- Keeps spilt liquid off the rails and belt of a table drive while the table's saddle moves under and around it.
- Datum: middle of the drive bed's underside; y sideways, z up.
- End plates stand 383.4 mm apart and are its only support. Each has M3 holes at y ±55, z 31.3.
- The saddle's body fills y ±50.5 up to z 32. Its wings pass outward below z 23, then rise outside y ±60.5 to the table, whose underside is at z 38.5.
- The bed's kerbs reach out to y ±55 and up to z 13; liquid must fall outside them.
- Load: its own weight and an occasional hand.
- Wiped down daily.
- 300 a year.

The section is constant and the ends are the only fixings, so an extrusion does it all: a shallow channel with two screw ports. Bent sheet would need added brackets for the end screws.

The room sets the shape. The top lies from z 33 to 35, which is 1 mm over the saddle and 3.5 mm under the table. Skirts at y ±59 come down to z 24, 1 mm above the wings and 1.5 mm inside the risers. Their inner faces are at y ±57, so drips land 2 mm outside the kerbs.

Walls are 2 mm. Without the ports, the section has about 1,270 mm⁴, and its own weight sags it by no more than 0.03 mm over 383 mm. By bending along its length alone, a push of about 75 N in the middle would bring it down 1 mm onto the saddle. I accept that, since a thicker top would use up the gaps.

The ports are tapped M3. Clear anodising stands the wiping.

The part in FreeCAD (millimetres):

```python
"""Y cover."""

import math

import FreeCAD as App
import Part
from FreeCAD import Vector

STOUT = 1.9
PITCH = {3: 0.5, 4: 0.7, 5: 0.8, 6: 1}
PORT_WALL = 2.3  # round a screw port
TRAVEL = 200
OVERRUN = 2
STOP_T = 12.7
BUFFER_L = 15
Y_HALF, Y_HIGH, Y_SKIRT, Y_COVER_T = 59, 35, 24, 2
Y_COVER_PORT = (55, 31.3)
SADDLE_L = 124
Y_STOP_X = (TRAVEL + SADDLE_L) / 2 + OVERRUN + BUFFER_L
Y_BED_L = 2 * (Y_STOP_X + STOP_T)
BOTH = (1, -1)
SCREW_D, SCREW_L = 3, 8


def strip(y, z0, z1):
    """A bar as long as the cover, y wide about the middle."""
    return Part.makeBox(Y_BED_L, y, z1 - z0, Vector(-Y_BED_L / 2, -y / 2, z0))


def tap_ports(y, z, d, opening):
    """Threads from both ends of a port, 3 pitches past the tip of the screw."""
    through = SCREW_L - STOUT + 3 * PITCH[d]
    angle = math.radians(opening)
    toward = Vector(0, math.cos(angle), math.sin(angle))
    turn = App.Rotation(toward, Vector(), Vector(1, 0, 0), "ZXY")
    bores = []
    for x in (-Y_BED_L / 2, Y_BED_L / 2 - through):
        bore = Part.makeCylinder(d / 2, through)
        bore.Placement = App.Placement(Vector(x, y, z), turn)
        bores.append(bore)
    return bores


def port(y, z, d, opening):
    """An extruded screw port at the tap's core size, open toward that angle."""
    core = d - PITCH[d]
    reach = core / 2 + PORT_WALL
    half = math.atan(0.58)
    start = math.radians(opening) + half
    middle = math.radians(opening) + math.pi
    end = math.radians(opening) + 2 * math.pi - half

    def point(r, angle):
        return Vector(-Y_BED_L / 2, y + r * math.cos(angle), z + r * math.sin(angle))

    wire = Part.Wire([
        Part.Arc(point(reach, start), point(reach, middle), point(reach, end)).toShape(),
        Part.LineSegment(point(reach, end), point(core / 2, end)).toShape(),
        Part.Arc(point(core / 2, end), point(core / 2, middle), point(core / 2, start)).toShape(),
        Part.LineSegment(point(core / 2, start), point(reach, start)).toShape(),
    ])
    return Part.Face(wire).extrude(Vector(Y_BED_L, 0, 0))


cover = strip(2 * Y_HALF, Y_SKIRT, Y_HIGH)
top_edges = [e for e in cover.Edges
             if abs(e.CenterOfMass.z - Y_HIGH) < 1e-6 and abs(e.Length - Y_BED_L) < 1e-6]
cover = cover.makeFillet(2, top_edges)
cover = cover.cut(strip(2 * (Y_HALF - Y_COVER_T), Y_SKIRT, Y_HIGH - Y_COVER_T))

ports = []
threads = []
for s in BOTH:
    place = (s * Y_COVER_PORT[0], Y_COVER_PORT[1], SCREW_D, -90 - s * 45)
    ports.append(port(*place))
    threads += tap_ports(*place)
cover = cover.multiFuse(ports).removeSplitter()
for thread in threads:
    cover = cover.cut(thread)

result = cover.removeSplitter()
Part.show(result)
```
